This cap closes the forward end of a battery tube on an underwater robot, and a carrying handle is screwed to it.

- Tube: aluminium, 80 mm outside. From its end inward the bore is 75.6 mm for 8.8 mm, then tapers to a sealing bore of 74 mm that runs to 33 mm deep.
- Four radial 4.5 mm holes in the tube, 5.5 mm from its end, evenly spaced and at 45° to the sides of the handle's rectangle, take M4 screws.
- Inside the tube, the stack of cells ends 35.4 mm from the tube's end. Its M5 tie rod, on the axis, comes with its nut to 27 mm from there.
- Outside pressure: 30 bar. The seal should have a reserve.
- Handle: four M5 screws on a rectangle of 34 × 24 mm, centred. It may lift the whole robot, 320 N straight outward.
- No hole may lead to the dry side.
- The cap must come out again after a season in silty or salt water, without harming the sealing bore.
- 40 a year.

The water pushes this cap inward with π/4 × 74² × 3 = 12.9 kN, so the tube's end must carry it and the screws needn't. A 4 mm flange of 80 mm diameter bears there, at about 36 MPa with its notches cut.

I turn it from 6061-T6, like the tube, and hard anodise it. The 73.9 mm spigot is 32 mm long and holds two O-rings of 3.5 mm cord in grooves 2.8 mm deep, a squeeze of 20%. Near the flange it steps up to 75.5 mm to fill the tube's wider mouth, and the M4 threads are there, on the wet side of both seals.

The end is 16 mm thick in all. The handle's M5 threads are 9.5 mm deep, and with the drill's point nearly 3 mm of metal remain. Behind the plate the spigot is hollowed to 60 mm, which saves weight and leaves 15 mm of room ahead of the tie rod. Two notches under the flange take a flat blade, so that the cap is pried off the tube's end and not off the bore.

The model, in OpenSCAD:

```openscad
// Battery bow cap.

$fn = 96;
eps = 0.01;

PITCH = [[4, 0.7], [5, 0.8]];
FACE_THREAD = 9.5;
CAP_THREAD = 9;
PACK_D = 80;
PACK_SEAT = 74;
CAP_FLANGE = 4;
CAP_PLATE = 12;
CAP_SPIGOT = 32;
CAP_RIM = 7;
CAP_PLAY = 0.1;
CAP_SCREW_Z = 5.5;
// notches under each cap's flange, for a flat blade
PRY_D = 32;
PRY_DEPTH = 4;
PRY_W = 2;
// each tube is bored wider to past its screw holes, so that they cannot cut the O-rings
MOUTH = 0.8;
MOUTH_L = 3;
GROOVE_W = 4.8;
GROOVE_DEPTH = 2.8;
GROOVES = [14, 23];
PACK_SCREWS = 4;
SIDES = [1, -1];

module ring(radius, count, start = 0, z = 0) {
    for (k = [0 : count - 1])
        rotate([0, 0, start + 360 * k / count])
            translate([radius, 0, z])
                children();
}

module radial(radius, count, start = 0, z = 0) {
    ring(radius, count, start, z)
        rotate([0, 90, 0])
            children();
}

// A cap's screws, the first of them half a space round from the x axis.
module retainers(radius, count, z = 0) {
    radial(radius, count, 180 / count, z)
        children();
}

module grid(length, width) {
    for (i = SIDES, j = SIDES)
        translate([i * length / 2, j * width / 2, 0])
            children();
}

// Revolves a half section of [radius, z] corners.
module turned(corners) {
    rotate_extrude($fn = 192)
        polygon(corners);
}

module drilled(diameter, depth) {
    translate([0, 0, -depth])
        cylinder(d = diameter, h = depth + eps);
}

// A hole that ends in the drill's point.
module blind(diameter, depth) {
    rotate_extrude()
        polygon([
            [0, eps],
            [diameter / 2, eps],
            [diameter / 2, -depth],
            [0, -depth - diameter / 2 * tan(31)]
        ]);
}

// Blind thread; the tap drill goes three pitches deeper.
module tapped(size, depth) {
    pitch = lookup(size, PITCH);
    drilled(size, depth);
    blind(size - pitch, depth + 3 * pitch);
}

module seal_grooves(seat, starts, width, depth, z = 0) {
    for (start = starts)
        turned([
            [seat / 2 - depth, z - start],
            [seat / 2, z - start],
            [seat / 2, z - start - width],
            [seat / 2 - depth, z - start - width]
        ]);
}

// The part of a spigot that fills the tube's mouth, from the flange inward.
function spigot_step(seat, screw_z, z = 0) =
    let (spigot = (seat - CAP_PLAY) / 2, end = z - screw_z - MOUTH_L)
    [[spigot + MOUTH, z], [spigot + MOUTH, end], [spigot, end]];

module pry_notches(diameter) {
    ring((diameter + PRY_D) / 2 - PRY_DEPTH, 2, 20)
        translate([0, 0, -eps])
            cylinder(d = PRY_D, h = PRY_W + eps);
}

module flange(diameter) {
    r = diameter / 2;
    difference() {
        turned([[0, 0], [0, CAP_FLANGE], [r - 1, CAP_FLANGE], [r, CAP_FLANGE - 1], [r, 0]]);
        pry_notches(diameter);
    }
}

module spigot(seat) {
    spigot = (seat - CAP_PLAY) / 2;
    hollow = seat / 2 - CAP_RIM;
    turned(concat(
        [[0, 0]],
        spigot_step(seat, CAP_SCREW_Z),
        [
            [spigot, 1 - CAP_SPIGOT],
            [spigot - 1, -CAP_SPIGOT],
            [hollow, -CAP_SPIGOT],
            [hollow, -CAP_PLATE],
            [0, -CAP_PLATE]
        ]
    ));
}

// Flange above z = 0; below it the spigot with its retaining screws and, further in, two O-ring grooves.
module cap_blank(diameter, seat, screws) {
    difference() {
        union() {
            flange(diameter);
            spigot(seat);
        }
        seal_grooves(seat, GROOVES, GROOVE_W, GROOVE_DEPTH);
        retainers(seat / 2 + MOUTH, screws, -CAP_SCREW_Z)
            tapped(4, CAP_THREAD);
    }
}

difference() {
    cap_blank(PACK_D, PACK_SEAT, PACK_SCREWS);
    translate([0, 0, CAP_FLANGE])
        grid(34, 24)
            tapped(5, FACE_THREAD);
}
```
